Design the turning shell of the two idle rollers in a belt conveyor, one at the tail and one inside the loop at the bend. The same piece serves both.

The belt is 500 mm wide, and at the tail its inner faces are 50 mm apart. The roller must help to keep it central. Positions count from the roller's middle. A sealed bearing, 15 × 42 × 13 mm, sits at each end between 241 and 254 mm. Its inner ring, 23.6 mm across, stands still on a fixed axle, which has a 21 mm collar just inside the bearing. A fixed dust shield, 48 mm in diameter, starts at 256 mm.

Each run of the belt pulls with 400 N, so the tail roller carries 800 N, at about 150 rpm. The machine is pushed by hand and has a weight limit, so keep the roller light. It runs whole shifts in dry paper dust. Yearly need: 300.

Drawn 6061-T6 tube, 50 × 7 mm, is turned outside and bored at both ends. The same section in steel would weigh about 2.4 kg more.

The tube is 510 mm long, 5 mm more than the belt at each side, and ends 1 mm short of the shields. The middle half is cylindrical. The outer quarters taper by 0.2 mm in radius, which draws the belt to the centre. Under 800 N, spread over 495 mm between bearings, the tube sags about 0.08 mm, so the crown isn't lost. The stress is 800 × 495 / 8 / 8,970 mm³ = 5.5 MPa.

The load stands still while the tube turns, so a loose outer ring would creep. Each seat is therefore bored to 41.98 mm for a press fit, 14 mm deep. It ends on a shoulder with a 36 mm bore, which supports the outer ring and clears both the inner ring and the axle's collar. About 3.8 mm of wall remains round the seat.

The model, in build123d:

```python
"""Roller tube."""

from build123d import *

ROLLER_D, ROLLER_BORE, ROLLER_L, ROLLER_CROWN = 50, 36, 510, 0.2
B6302 = (15, 42, 13, 23.6)
ROLLER_SEAT_Y = 241
TIGHT = 0.01


def turned(profile, mode=Mode.ADD):
    """A body of revolution about z, from radii and heights."""
    with BuildSketch(Plane.XZ) as half:
        Polygon(*profile, align=None)
    revolve(half.sketch, Axis.Z, mode=mode)


def both_ends(half):
    """A turned profile that is the same at both ends."""
    return [*half, *((r, -z) for r, z in reversed(half))]


def tube_profiles():
    """Outside and inside of a roller tube; its outer quarters taper, to centre the belt."""
    r, end, seat = ROLLER_D / 2, ROLLER_L / 2, B6302[1] / 2 - TIGHT  # housing seat 6302, N7
    return (both_ends([(r - ROLLER_CROWN - 1, end), (r - ROLLER_CROWN, end - 1), (r, end / 2)]),
            both_ends([(seat + 0.5, end), (seat, end - 0.5), (seat, ROLLER_SEAT_Y), (ROLLER_BORE / 2, ROLLER_SEAT_Y)]))


outside, inside = tube_profiles()
with BuildPart() as tube:
    turned(outside + inside[::-1])

result = tube.part
```
